The upper body cover of a cleaning robot. Datum: floor under the drive axle, x rearward, z up.

- Skin, at most: at z 450, x −393 to 217, ±270 wide; at z 650, −361 to 196, ±249; at z 850, −328 to 160, ±225.
- Frame seats with M5 threads: (−170, ±153, 720), (−5, ±153, 775).
- The top rises from z 674 at x −355 to 827 at x 155. It carries a rim, a light ring, a camera hood and a hinged screen, the pod.
- A lid, 311 x 267 mm, centred at x −88, lifts out through the top.
- Handle legs, 18 mm thick, cross the flanks at (64, 690) and (90, 715).
- A front panel fills an arch, ±150 at z 236, ±92 at z 662.
- Lights lie below the edge (−282, 300), (−195, 481), (160, 602).
- A rear cover meets the same edge at the tail.

Knocks, cleaning agents. 1,500 a year.

At 1,500 a year, a double-curved skin with cups, seats and screw holes on its deck justifies an injection mould. The plastic has to run from a gate at the tail round to the nose, so I choose PP, which flows far, with a 3.8 mm wall. It is coloured through, so scratches show less.

Sides and deck are one piece, drawn upward. Four cups reach down from the deck to the frame's seats. Each has a 3 mm floor and hides an M5 head under the screen. The cups lie 306 mm apart, where PP's shrinkage may stray by 0.2%, or 0.6 mm, and 20 °C of warmth adds 0.7 mm. Holes of 5.5 mm would give the M5 screws only 0.5 mm over that span, 0.8 mm too little, so they are 6.5 mm, which gives 1.5 mm. A 10 mm washer under each head covers the hole and has room to shift in the cup's 12 mm hollow. The deck's opening is 316 mm long and 276 mm wide at its narrowest, just enough for the lid, so plenty of deck remains for the hinges and the rim.

The handle's four 20 mm holes lie across the pull and are drilled afterwards, with 1 mm of room round each leg. Seams to the front panel and the lights are 1 mm.

CAD program (build123d, mm):

```python
"""Shell. The orange shell, with the deck under the pod."""

import math
from functools import cache
from build123d import *

WALL = 3
SHELL_WALL = 3.8
SEAM = 1
DRAFT = 1.5
LEFT, RIGHT = -1, 1
SIDES = (LEFT, RIGHT)
HULL = [(40, -432, 247, 288, -250, 0.08, 0.76), (240, -421, 237, 282, -212, 0.08, 0.70), (450, -393, 217, 270, -166, 0.09, 0.61),
        (650, -361, 196, 249, -125, 0.12, 0.51), (850, -328, 160, 225, -90, 0.17, 0.42)]
RIM_LINE = [(-355, 674), (-100, 766), (155, 827)]
CREASE = ((-322, 200), (-314, 300), (-297, 405), (-264, 470), (-222, 514), (-170, 541), (-88, 570), (0, 599), (90, 629), (260, 686))
CREASE_Z, CREASE_SLOPE = 599, 0.335
SHELL_EDGE = ((-291, 215), (-282, 300), (-271, 367), (-257, 411), (-232, 449), (-195, 481), (-115, 520), (-30, 550), (80, 582), (160, 602), (260, 616))
SKIRT_SEAM = ((102, 10), (105, 60), (110, 105), (124, 137), (155, 151), (185, 153.2), (220, 153.5), (260, 153.5), (300, 153.5))
SHOULDER_DEPTH, SHOULDER_RUN, SHOULDER_FADE = 14, 45, (-330, -130)
SKIRT_TAIL = 268
SKIRT_HALF = 306
SKIRT_FULL = 0.9
SKIRT_LEAN = 0.03
SKIRT_LEAD, SKIRT_RUN = 8, 55
CHIN_Z = 236
TAIL_ENDS = (200.1, 262.4)
PANEL_FOOT, PANEL_TOP, PANEL_CORNER = (150, CHIN_Z), (92, 662), 22
SCOOP_SIDES = [(480, 88), (646, 69)]
SCOOP_TOP, SCOOP_FOOT, SCOOP_DEPTH, SCOOP_BLEND, SCOOP_BROW = 650, 440, 22, 18, 20
RIM_SCREW_TURNS, RIM_SCREW_INSET = (-135, -90, -40, 40, 90, 135), 9
LENS_TURNS = (45, 75, 105, 150)
LENS_INSET = 49
DECK_OPENING, DECK_OPENING_X = (314, 276, 45), -88  # under the pod
SHELL_CUPS = [(-170, 720), (-5, 775)]  # x and seat of the cups that stand on the frame
CUP_Y, CUP_D, CUP_HOLE = 153, 18, 6.5  # wide for M5, as PP shrinks and warms; a 10 mm washer goes under each head
HINGE_Y = 24
HINGE_SEAT = 824
HINGE_SCREWS = (120.5, 12)
CAMERA_X = -302
CAMERA_SEAT = 702
ROOT_HOLE = 20
HANDLE_ROOT = (74, 700)
HANDLE_SLOPE = 43.5
ROOT_LEGS = (-14, 22)
PILOT, FINE_PILOT = 2.7, 2.3  # for tapping screws 3.5 and 2.9
TOWER_Y = 177


def through(rows, x):
    """The sizes at x on the smooth curve through the rows."""
    weights = [math.prod((x - b[0]) / (a[0] - b[0]) for b in rows if b is not a) for a in rows]
    return [sum(w * r[i] for w, r in zip(weights, rows)) for i in range(1, len(rows[0]))]


def ease(t):
    t = min(max(t, 0), 1)
    return t * t * (3 - 2 * t)


def oval(turn, nose, tail, half, waist, front, rear):
    """A point of a plan outline, at an angle from the nose. Fullness 0 is an ellipse, 1 has nearly square corners."""
    c, s = -math.cos(math.radians(turn)), math.sin(math.radians(turn))
    length, full = (waist - nose, front) if c < 0 else (tail - waist, rear)
    u, v = abs(c) / length, abs(s) / half
    r = (1 - full) / math.hypot(u, v) + full * (u ** 6 + v ** 6) ** (-1 / 6)
    return waist + r * c, r * s


def above(line, x, z):
    """How far a point of the side view lies above a line of points (negative: below)."""
    best = math.inf
    for (ax, az), (bx, bz) in zip(line, line[1:]):
        t = min(max(((x - ax) * (bx - ax) + (z - az) * (bz - az)) / ((bx - ax) ** 2 + (bz - az) ** 2), 0), 1)
        far = math.hypot(x - ax - t * (bx - ax), z - az - t * (bz - az))
        if far < abs(best):
            best = math.copysign(far, (bx - ax) * (z - az) - (bz - az) * (x - ax))
    return best


@cache
def traced(points, shift=0.0, count=40):
    """Even points along the spline through a side view's points, shifted square to it (positive: up and forward)."""
    line = Edge.make_spline([Vector(*p) for p in points])
    spots = [(line @ (k / count), line % (k / count)) for k in range(count + 1)]
    return tuple((p.X - shift * t.Y, p.Y + shift * t.X) for p, t in spots)


def ring(points, turns=None):
    steps = [*turns, turns[0] + 360] if turns else list(range(len(points) + 1))
    return Wire([Edge.make_spline([Vector(p) for p in points], periodic=True, parameters=[float(s) for s in steps])])


def drawn_in(points, inset, rise=0):
    """A closed outline (clockwise from above) moved inward and upward."""
    points = [Vector(p) for p in points]
    ways = [points[(i + 1) % len(points)] - points[i - 1] for i in range(len(points))]
    return [p + Vector(w.Y, -w.X, 0).normalized() * inset + Vector(0, 0, rise) for p, w in zip(points, ways)]


def lofted(grid, inset, turns=None):
    """A smooth solid through the rings of a grid, moved inward square to its skin."""
    rings = []
    for k, row in enumerate(grid):
        flat = (row[2 * len(row) // 3] - row[0]).cross(row[len(row) // 3] - row[0])
        rises = [flat] * len(row) if k in (0, len(grid) - 1) else [b - a for a, b in zip(grid[k - 1], grid[k + 1])]
        rings.append([p + (row[(i + 1) % len(row)] - row[i - 1]).cross(rises[i]).normalized() * inset for i, p in enumerate(row)])
    return Solid.make_loft([ring(r, turns) for r in rings])


def hull_at(z, turn):
    return Vector(*oval(turn, *through(HULL, z)), z)


def sunk(p, depth):
    """A point of the hull moved toward the middle."""
    return p - Vector(p.X - through(HULL, p.Z)[3], p.Y, 0).normalized() * depth


def rim_z(x):
    return through(RIM_LINE, x)[0]


def shell_at(z, turn):
    """The hull, drawn in above the shoulder's crease."""
    p = hull_at(z, turn)
    up = above(traced(CREASE), p.X, z) / SHOULDER_RUN
    up = min((up + math.hypot(up, 0.07)) / 2, 1)
    return sunk(p, SHOULDER_DEPTH * (1 - (1 - up) ** 2) * ease((p.X - SHOULDER_FADE[0]) / (SHOULDER_FADE[1] - SHOULDER_FADE[0])))


def on_line(surface, turn, height):
    """The point of a surface at which z = height(x)."""
    p = surface(500, turn)
    for _ in range(4):
        p = surface(height(p.X), turn)
    return Vector(p.X, p.Y, height(p.X))


def skirt_at(z, turn):
    """The hull, swelling out round the rear bumper."""
    p = hull_at(z, turn)
    swell = Vector(*oval(turn, *through(HULL, z)[:1], SKIRT_TAIL - z * SKIRT_LEAN, SKIRT_HALF - z * SKIRT_LEAN, *through(HULL, z)[3:5], SKIRT_FULL), z)
    seam = above(traced(SKIRT_SEAM), p.X + SKIRT_LEAD, z)
    return p + (swell - p) * (1 - ease(seam / SKIRT_RUN))


def scoop_at(z, turn):
    """The hull, with the scoop of the front panel."""
    p = hull_at(z, turn)
    half = through(SCOOP_SIDES, z)[0]
    depth = SCOOP_DEPTH * ease((z - SCOOP_FOOT) / (SCOOP_TOP - SCOOP_FOOT) * 0.8)
    inside = ease((half - abs(p.Y)) / SCOOP_BLEND) * ease((SCOOP_TOP - z) / SCOOP_BROW) * (p.X < HULL[0][4])
    return p + Vector(depth * inside, 0, 0)


def both_sides(turns):
    """Angles round the hull from the tail, for a list of angles from nose to tail."""
    return [-t for t in turns[:0:-1]] + list(turns[:-1])


@cache
def grid_of(name):
    if name == "shell":
        turns = both_sides([*range(0, 40, 5), *range(40, 100, 3), *range(100, 181, 5)])
        heights = [lambda x, d=d: CREASE_Z + CREASE_SLOPE * x + d for d in range(-288, 253, 12)]
        return [[on_line(shell_at, t, h) for t in turns] for h in heights], turns
    surface, turns, levels = {
        "flank": (hull_at, range(0, 181, 6), range(20, 661, 80)),
        "tail": (skirt_at, [*range(0, 120, 10), 118, 124, *range(128, 150, 2), *range(150, 181, 3)], [*range(20, 120, 20), *range(120, 230, 10), 235, 255, 290, 340, 400, 480, 560, 640]),
        "nose": (scoop_at, [0, 4, 7, 9, *[10.5 + 1.2 * k for k in range(11)], 24, 27, 32, 39, 48, 60, 80, 105, 130, 155, 180], range(202, 691, 8)),
    }[name]
    turns = both_sides(list(turns))
    return [[surface(z, t) for t in turns] for z in levels], turns


@cache
def hull(name, inset=0.0):
    """The body's outer solid (shell, flank, tail or nose), or one that lies inset under its skin."""
    grid, turns = grid_of(name)
    return lofted(grid, inset, turns)


def prism(plane, start, end, *runs, radius=0):
    """An outline pushed from start to end along the plane's normal. A list is a run of corners, a tuple of points a spline."""
    edges, last = [], None
    for run in runs:
        points = [Vector(*p) for p in run]
        edges += [Edge.make_line(last, points[0])] if last is not None and (last - points[0]).length > 1e-6 else []
        edges += [Edge.make_spline(points)] if isinstance(run, tuple) else [Edge.make_line(a, b) for a, b in zip(points, points[1:])]
        last = points[-1]
    first = Vector(*runs[0][0])
    face = Face(Wire(edges + ([Edge.make_line(last, first)] if (last - first).length > 1e-6 else [])))
    face = face.fillet_2d(radius, face.vertices()) if radius else face
    return Solid.extrude(plane.offset(start) * face, plane.z_dir * (end - start))


def across(side, *runs, radius=0):
    """A side view's outline pushed through one flank (side 0: through both)."""
    return prism(Plane.XZ, *{-1: (60, 340), 1: (-340, -60), 0: (-340, 340)}[side], *runs, radius=radius)


def common(a, b):
    return Compound(a.intersect(b).solids())


def shifted(line, by):
    """A side view's line moved square to itself (positive: up and forward)."""
    return traced(line, by, 3 * len(line))


@cache
def under_rim(rise=0.0):
    ends = [Vector(x, -340, rim_z(x) + rise) for x in (-420, 300)]
    middle = (ends[0] + ends[1]) / 2
    corners = [ends[1], Vector(300, -340, 0), Vector(-420, -340, 0), ends[0]]
    top = Edge.make_bezier(ends[0], Vector(middle.X, -340, 2 * (rim_z(middle.X) + rise) - middle.Z), ends[1])
    return Solid.extrude(Face(Wire([top, *(Edge.make_line(a, b) for a, b in zip(corners, corners[1:]))])), Vector(0, 680, 0))


@cache
def rim_outline():
    return [on_line(shell_at, t, rim_z) for t in range(-180, 180, 5)]


def trapezium(foot, top, corner, grow, start, end):
    """An arch of the front view with leaning sides, from (half width, z) at its foot and top, pushed along x."""
    lean = (foot[0] - top[0]) / (top[1] - foot[1])
    half = [(foot[0] + grow + 70 * lean, foot[1] - 70), (top[0] + grow, top[1] + grow)]
    return prism(Plane.YZ, start, end, half + [(-y, z) for y, z in half[::-1]], radius=corner + grow)


def panel_arch(grow=0.0):
    return trapezium(PANEL_FOOT, PANEL_TOP, PANEL_CORNER, grow, -480, -300)


def block(x0, x1, y0, y1, z0, z1):
    (x0, x1), (y0, y1), (z0, z1) = sorted((x0, x1)), sorted((y0, y1)), sorted((z0, z1))
    return Solid.make_box(x1 - x0, y1 - y0, z1 - z0, Plane((x0, y0, z0)))


def rod(at, way, d, length, draft=0.0):
    """A round bar from a point; with draft it grows wider along its way."""
    plane, wide = Plane(Vector(at), z_dir=way), d / 2 + length * math.tan(math.radians(draft))
    return Solid.make_cone(d / 2, wide, length, plane) if draft else Solid.make_cylinder(d / 2, length, plane)


def tapered(plane, length, width, corner, height, draft=DRAFT):
    """A block with round corners that stands on a plane and narrows toward its top."""
    faces = []
    for rise in (0, height):
        less = abs(rise) * math.tan(math.radians(draft))
        sharp = Face.make_rect(length - 2 * less, width - 2 * less)
        faces.append(plane.offset(rise) * (sharp.fillet_2d(corner - less, sharp.vertices()) if corner else sharp).outer_wire())
    return Solid.make_loft(faces, ruled=True)


def bores(points, way, d, depth):
    return [rod(p, way, d, depth) for p in points]


UP = Vector(0, 0, 1)
DOWN = Vector(0, 0, -1)


def outward(side):
    return Vector(0, side, 0)


@cache
def deck_screws(holding):
    """The seats of the screws that come up through the shell's deck."""
    inner = drawn_in(rim_outline(), RIM_SCREW_INSET)
    places = {"rim": [(round(inner[(t + 180) // 5].X, 1), round(inner[(t + 180) // 5].Y, 1)) for t in RIM_SCREW_TURNS],
              "hood": [(CAMERA_X, s * 66) for s in SIDES], "camera": [(CAMERA_X, s * 22.5) for s in SIDES]}[holding]
    return [Vector(x, y, CAMERA_SEAT - 12 if holding == "camera" else round(rim_z(x) - WALL - 2.2, 1)) for x, y in places]


def lens_seats(*sides):
    inner = drawn_in(rim_outline(), LENS_INSET)
    return [Vector(round(p.X, 1), s * round(p.Y, 1), round(rim_z(p.X), 1)) for s in sides for p in (inner[(t + 180) // 5] for t in LENS_TURNS)]


def hinge_seats():
    return [Vector(HINGE_SCREWS[0], s * HINGE_Y + k * HINGE_SCREWS[1], HINGE_SEAT) for s in SIDES for k in (-1, 1)]


def cup_seats():
    return [Vector(x, s * CUP_Y, z) for s in SIDES for x, z in SHELL_CUPS]


HANDLE = Plane((HANDLE_ROOT[0], 0, HANDLE_ROOT[1])).rotated((0, -HANDLE_SLOPE, 0))
DECK_HOLES = [((-268, 0), 22), ((86, 0), 22), ((-122, 180.5), 4.5)]  # for the cables of camera, pod and light ring


def root_legs(side):
    return [HANDLE.from_local_coords((u, side * TOWER_Y, 0)) for u in ROOT_LEGS]


def below_shell(by):
    line = shifted(SHELL_EDGE, by)
    return across(0, line, [(line[-1][0], 100), (line[0][0], 100)])


drilled = True

seats = [p for holding in ("rim", "hood", "camera") for p in deck_screws(holding)]
with BuildPart() as shell:
    add(common(hull("shell"), under_rim()))
    add(common(hull("shell", SHELL_WALL), under_rim(-SHELL_WALL)), mode=Mode.SUBTRACT)
    add([below_shell(SEAM / 2), block(-500, 0, -300, 300, 100, CHIN_Z), block(TAIL_ENDS[0], 300, -300, 300, 500, 700), panel_arch(SEAM / 2)], mode=Mode.SUBTRACT)
    add(tapered(Plane((DECK_OPENING_X, 0, 700)), *DECK_OPENING, 130, -1), mode=Mode.SUBTRACT)
    pads = [rod(p, UP, CUP_D, 40, 2) for p in cup_seats()] + [rod(p, UP, 8.4, 12, 1) for p in seats] + [rod(p + DOWN * 12, UP, 7, 12, 1) for p in hinge_seats() + lens_seats(*SIDES)]
    stands = [rod(p, DOWN, d, p.Z - rim_z(p.X) + 2.4, 1).cut(under_rim(-1.5)) for d, tops in ((8, [q + UP * 12 for q in deck_screws("camera")]), (10, hinge_seats())) for p in tops]
    add([common(pad, under_rim(-1)) for pad in pads] + stands)
    add([rod(p + UP * WALL, UP, CUP_D - 6, 40, 2) for p in cup_seats()] + bores(cup_seats(), UP, CUP_HOLE, WALL) + bores(seats, UP, 3.9, 14) + bores(hinge_seats(), DOWN, PILOT, 13), mode=Mode.SUBTRACT)
    add([rod((x, y, rim_z(x) - 12), UP, d, 24) for (x, y), d in DECK_HOLES] + [rod(p + UP * 2, DOWN, FINE_PILOT, 15) for p in lens_seats(*SIDES)], mode=Mode.SUBTRACT)
    if drilled:
        add([rod(p, outward(s), ROOT_HOLE, 70) for s in SIDES for p in root_legs(s)], mode=Mode.SUBTRACT)

result = shell.part
```
